A motor's circuit board, with 24 V tracks on its upper side, lies flat under an aluminium flange, and this part must keep the two apart electrically while holding them together, at up to about 80 °C. Around the common axis, the flange is 32 mm across with a 9.94 mm tube through its middle, and the board is 31.8 mm across with a 10.4 mm bore; six soldered pins rise through the board on a 12.8 mm circle, at 20, 60, 100, 140, 180 and 220 degrees, into 2.4 mm wide pockets in the flange. Depth is scarce in this motor, and 20,000 parts a year are needed.

The part has to insulate and stick, and take almost no height. Polyester film (PET) 0.1 mm thick, with adhesive on both faces, does all three and withstands 24 V many times over. A screwed board with an air gap would need far more depth.

It is a ring, 31.6 mm outside and 10.8 mm inside. Both edges lie a little inside the board's, so no adhesive is left standing out.

The six soldered pins need openings 2 mm wide. A round hole of that size would reach in to radius 6.4 − 1 = 5.4 mm, exactly the ring's inner edge, and leave no web. So the openings are notches, open to the middle. They are narrower than the 2.4 mm pockets, and the film covers the pockets' edges by 0.2 mm at the sides, where solder could otherwise touch aluminium.

A steel-rule die cuts the outline in one stroke.

The model, in build123d:

```python
"""Insulating film."""

from build123d import *

TEETH = 9
TOOTH_PITCH = 360 / TEETH
PHASE_STEP = 3 * TOOTH_PITCH
FIRST_TEETH = (120, 160, 200)  # U, V, W
LAST_TEETH = [(angle + 2 * PHASE_STEP) % 360 for angle in FIRST_TEETH]
PIN_CIRCLE = 12.8
PHASE_PIN_ANGLES = [angle + TOOTH_PITCH / 2 for angle in FIRST_TEETH]
STAR_PIN_ANGLES = [angle + TOOTH_PITCH / 2 for angle in LAST_TEETH]  # one lead a pin; the board joins the star
PIN_ANGLES = PHASE_PIN_ANGLES + STAR_PIN_ANGLES
FILM_T = 0.1
FILM_D, FILM_BORE = 31.6, 10.8
FILM_NOTCH_W = 2  # round each winding pin's joint

with BuildPart() as film:
    with BuildSketch():
        Circle(FILM_D / 2)
        Circle(FILM_BORE / 2, mode=Mode.SUBTRACT)
        with Locations(*[Rot(Z=angle) for angle in PIN_ANGLES]):
            SlotCenterPoint((PIN_CIRCLE / 4, 0), (PIN_CIRCLE / 2, 0), FILM_NOTCH_W, mode=Mode.SUBTRACT)
    extrude(amount=FILM_T)

result = film.part
```
